Over a drone's boards goes a cover that keeps off dew and lets satellite signals through. Datum: the drone's centre on the floor, x rearward, y right.

It meets the lower cover at 79.5 mm, on a rim with corners at (−82, 22.5), (−42, 50.5), (−21, 39.5), (21, 39.5), (41, 53), (62, 29) and their mirror images. Tapped M3 posts at (±39.5, ±39.5) end at 115.5. The antenna's top, 25 mm square round x = −47.5, is at 116.1; the top of its board, at 112.1, reaches back to x = −14. Propellers of 89 mm radius turn about (±113, ±113), at 103 mm and up.

Through the walls pass four diagonal arms, 20 mm wide, with leads up to 90 mm; a battery plug, 15.6 × 8.2, at y = −4, height 88.4, pulled by hand; and on the left an antenna's 6.4 mm thread at x = 11, height 93, with hexagons 9.2 mm across just inside and outside the wall. Under the rear wall the battery slides in, through a mouth 45 mm wide that reaches up to 82 mm. The roof takes a 48 × 42 mm label. 2,000 a year.

Signals rule out metal, and handling rules out anything brittle, so I mould it in polycarbonate, 1.6 mm thick.

The roof is at 119 mm, which leaves 1.3 mm over the antenna. The walls lean in by 4.5°; this eases the mould, and at blade height it brings the gap between nose and propeller tips to about 5 mm.

Every side opening runs down to the rim: 22 mm for the arms, 26 mm for the plug, 45 mm for the battery's mouth, 10.5 mm for the antenna's thread and hexagons. The mould's core forms them all without slides, and the cover lifts off with the antenna in place.

Each screw sits in a well 1.9 mm deep, whose floor rests on its post at 115.5. A 4.5 mm hole there takes a brass limiter, so the screw doesn't crush the plastic. The rim stops 0.3 mm above the lower cover, so the posts locate it. The label lies in a recess, its floor at 114.5 mm, which leaves 0.8 mm over the antenna's board.

CAD program (CadQuery, mm):

```python
"""Upper shell."""

import math
import cadquery as cq

MOTOR_XY = 113  # the four rotors stand on a square
ROTORS = {  # name: side in x, side in y, hand (1 is anticlockwise from above), angle of the blades
    "front right": (-1, 1, 1, 3), "rear left": (1, -1, 1, -6),
    "rear right": (1, 1, -1, 7), "front left": (-1, -1, -1, 26)}
QUARTERS = [(i, j) for i, j, _, _ in ROTORS.values()]
DECK_T = 1.5
ARM_T = 5
ARM_Z = 81  # underside of the arms
ARM_TOP = ARM_Z + ARM_T
LOWER_Z = ARM_Z - DECK_T
ROOF_XY = 39.5
WALL = 1.6
ROOF_Z, SEAM_GAP, ROOF_DRAFT = 119, 0.3, 4.5
RIM_Z = LOWER_Z + SEAM_GAP
RIM_OUTLINE = ((-82, 22.5), (-42, 50.5), (-21, 39.5), (21, 39.5), (41, 53), (62, 29))
RIM_CORNER, ROOF_EDGE = 6, 2.5
SADDLE_X, SADDLE_RAMP, SADDLE_DEEP, SADDLE_BLEND = 27, 7, 2, 10
RECESS_X, RECESS_W, RECESS_Z, RECESS_SLOPE, RECESS_CORNER = (-26, 27), 47, 114.5, 50, 4
RECESS_BLEND = 1.5
RECESS_EDGE = 3
WELL_D, WELL_DEEP = 6.2, 1.9
ARM_NOTCH_W, ARM_NOTCH_Z, ARM_NOTCH_XY, EAR_NOTCH = 22, 91, 47, (23.5, 42)
PLUG_NOTCH_W, PLUG_NOTCH_Z, BAY_NOTCH_Z = 26, 94.5, 82
SMA_NOTCH_W, NOTCH_DRAFT, NOTCH_CORNER = 10.5, 3, 1
BAY_W = 45
LIMITER_D = 4.6
LIMITER_GRIP = 0.1
SMA_X = 11
SMA_Z = 93


def tan(degrees):
    return math.tan(math.radians(degrees))


def both_sides(half):
    """A closed outline, anticlockwise, from its corners on the +y side, front to rear."""
    return [(x, -y) for x, y in half] + list(half[::-1])


def moved_in(corners, by):
    """The corners of an anticlockwise outline whose sides are all moved inward."""
    points, out = [cq.Vector(*c) for c in corners], []
    for a, b, c in zip(points[-1:] + points[:-1], points, points[1:] + points[:1]):
        m, n = (cq.Vector(-e.y, e.x, 0).normalized() for e in (b - a, c - b))
        out.append(b + (m + n) * (by / (1 + m.dot(n))))
    return out


def drafted(half, corner, z0, z1, draft, inset=0):
    """A solid from an outline at z0, narrowing toward z1, with round upright corners."""
    plan = both_sides(half)
    wide, narrow = ([p + cq.Vector(0, 0, z) for p in moved_in(plan, inset + abs(z - z0) * tan(draft))]
                    for z in (z0, z1))
    sides = [[wide[k - 1], wide[k], narrow[k], narrow[k - 1]] for k in range(len(plan))]
    faces = [cq.Face.makeFromWires(cq.Wire.makePolygon(side, close=True)) for side in (wide, narrow, *sides)]
    solid = cq.Workplane(obj=cq.Solid.makeSolid(cq.Shell.makeShell(faces)))
    for a, b, c, top in zip(wide[-1:] + wide[:-1], wide, wide[1:] + wide[:1], narrow):
        bulges = math.copysign(1, (b - a).cross(c - b).z)
        middle = ((b + top) * 0.5).toTuple()
        solid = solid.edges(cq.selectors.NearestToPointSelector(middle)).fillet(corner - inset * bulges)
    return solid


def canopy(inset=0):
    """The upper shell's outer body, or with an inset the room inside it."""
    roof, floor = ROOF_Z - inset, RECESS_Z - inset
    body = drafted(RIM_OUTLINE, RIM_CORNER, RIM_Z, roof + 1, ROOF_DRAFT, inset)

    # the roof, with a shallow saddle at the waist
    half = [(SADDLE_X, roof - SADDLE_DEEP), (SADDLE_X + SADDLE_RAMP, roof), (MOTOR_XY, roof), (MOTOR_XY, roof + 2)]
    corners = [(-x, z) for x, z in half[::-1]] + half
    profile = (
        cq.Sketch()
        .polygon(corners + corners[:1])
        .vertices("not(<X or >X)")
        .fillet(SADDLE_BLEND)
    )
    body = body.cut(cq.Workplane("XZ", origin=(0, MOTOR_XY, 0)).placeSketch(profile).extrude(2 * MOTOR_XY))

    # the outer edge of the roof, without the creases across the saddle
    body = (
        body.edges()
        .filter(lambda e: e.Center().z > roof - SADDLE_DEEP - 0.1
                and (abs(e.Center().y) > 1 or abs(e.Center().x) > SADDLE_X + 2 * SADDLE_RAMP))
        .fillet(ROOF_EDGE - inset)
    )

    # the recess for the label
    grow = inset * tan(45 - RECESS_SLOPE / 2)
    middle = (sum(RECESS_X) / 2, 0, floor)
    label = (
        cq.Sketch()
        .rect(RECESS_X[1] - RECESS_X[0] + 2 * grow, RECESS_W + 2 * grow)
        .vertices()
        .fillet(RECESS_CORNER + grow)
    )
    body = body.cut(
        cq.Workplane("XY", origin=middle).placeSketch(label).extrude(roof + 1 - floor, taper=-RECESS_SLOPE))
    reach = grow + (roof + 1 - floor) * tan(RECESS_SLOPE)
    rim = cq.selectors.BoxSelector(
        (RECESS_X[0] - reach, -RECESS_W / 2 - reach, floor + 1),
        (RECESS_X[1] + reach, RECESS_W / 2 + reach, roof + 1),
        boundingbox=True)
    body = body.edges(rim).fillet(RECESS_EDGE - inset)
    body = body.faces(cq.selectors.NearestToPointSelector(middle)).edges().fillet(RECESS_BLEND + inset)

    wells = (
        cq.Workplane("XY", origin=(0, 0, roof - WELL_DEEP))
        .rarray(2 * ROOF_XY, 2 * ROOF_XY, 2, 2)
        .circle(WELL_D / 2 + inset * 2 / 3)
        .extrude(2 * WELL_DEEP, taper=-NOTCH_DRAFT)
    )
    return body.cut(wells)


def notch(plane, width, base, end, corner, reach):
    """A drafted cut through a wall, open toward the rim at the height base."""
    flare = (end - base + 1) * tan(NOTCH_DRAFT)
    corners = [(-width / 2 - flare, base - 1), (width / 2 + flare, base - 1), (width / 2, end), (-width / 2, end)]
    profile = cq.Sketch().polygon(corners + corners[:1]).vertices(">Y").fillet(corner)
    return cq.Workplane(plane).workplane(offset=-reach).placeSketch(profile).extrude(2 * reach)


def canopy_openings():
    rear, waist = RIM_OUTLINE[-1][0], RIM_OUTLINE[2][1]
    arms = []
    for i, j in QUARTERS:  # the ears stand over the arms
        across = cq.Plane(origin=(i * ARM_NOTCH_XY, j * ARM_NOTCH_XY, 0), xDir=(-j, i, 0), normal=(i, j, 0))
        ear = cq.Plane.named("XZ", origin=(i * sum(EAR_NOTCH) / 2, j * ARM_NOTCH_XY, 0))
        arms += [notch(across, ARM_NOTCH_W, RIM_Z, ARM_NOTCH_Z, NOTCH_CORNER, 5),
                 notch(ear, EAR_NOTCH[1] - EAR_NOTCH[0], RIM_Z, ARM_TOP + 0.6, NOTCH_CORNER, 12)]
    back = cq.Plane.named("YZ", origin=(rear, 0, 0))
    side = cq.Plane.named("XZ", origin=(SMA_X, -waist, 0))
    limiter_h = 4 * WALL + 2 * WELL_DEEP
    limiters = (
        cq.Workplane("XY", origin=(0, 0, ROOF_Z - limiter_h / 2))
        .rarray(2 * ROOF_XY, 2 * ROOF_XY, 2, 2)
        .circle((LIMITER_D - LIMITER_GRIP) / 2)
        .extrude(limiter_h)
    )
    return [*arms, notch(back, PLUG_NOTCH_W, RIM_Z, PLUG_NOTCH_Z, NOTCH_CORNER, 6),
            notch(back, BAY_W, RIM_Z, BAY_NOTCH_Z, NOTCH_CORNER, 5),
            notch(side, SMA_NOTCH_W, RIM_Z, SMA_Z + SMA_NOTCH_W / 2, SMA_NOTCH_W / 2 - 0.3, 6),
            limiters]


shell = canopy().cut(canopy(WALL))
for opening in canopy_openings():
    shell = shell.cut(opening)

result = shell
```
